- Keeps the inner rings of two spindle bearings apart and turns with them.
- Shaft: ground, 10 mm.
- Bearings: 10 x 19 x 5. From the upper face of the lower bearing to the lower face of the upper one is 87 mm. The inner rings end at 12.9 mm diameter; the shields beyond them stand still.
- Housing bore around it: 15 mm, not turning.
- A pulley screwed onto the shaft clamps rings and spacer together with about 1,000 N.
- Speed: up to 16,800 rpm, so imbalance counts.
- Enclosed, light grease. 150 a year.

At 16,800 rpm the main risk is a sleeve that runs off centre. I ream the bore to 10.02 mm, a close slip fit on the ground shaft, and turn the outside on that bore so the wall is even. With 0.01 mm of offset, its 33 g pull with 0.033 x 0.00001 x 1,759² = 1 N, which the bearings hardly notice.

The outside is 12.7 mm, just inside the edge of the inner rings, so it bears on nearly their whole face and can't rub the shields. It clears the housing by 1.15 mm.

The clamp load spreads over 48 mm² and gives 21 MPa, so plain S235 thick-walled tube is strong enough. Both ends are faced square to the bore; a slanted end would bend the shaft when clamped.

The model, in build123d:

```python
"""Spindle spacer. A close slip fit on the ground shaft centres it. z is the height above the machine's bench, with the spindle raised: the lower bearing's upper face is at 394."""

from build123d import *

QUILL_Z = (389, 486)
SPINDLE_BEARING = (10, 19, 5)
SPINDLE_BEARING_ZS = (389, 481)
SPACER_D = 12.7


class Turned(BasePartObject):
    """A half section of (diameter, z) points, revolved about z."""

    def __init__(self, section, mode=Mode.ADD):
        super().__init__(Solid.revolve(Face(Wire.make_polygon([(d / 2, 0, z) for d, z in section])), 360, Axis.Z), mode=mode)


bore = SPINDLE_BEARING[0] + 0.02
d = SPACER_D
z0 = QUILL_Z[0] + SPINDLE_BEARING[2]
z1 = SPINDLE_BEARING_ZS[1]

with BuildPart() as tube:
    Turned([(bore, z0), (d, z0), (d, z1), (bore, z1)])

result = tube.part
```
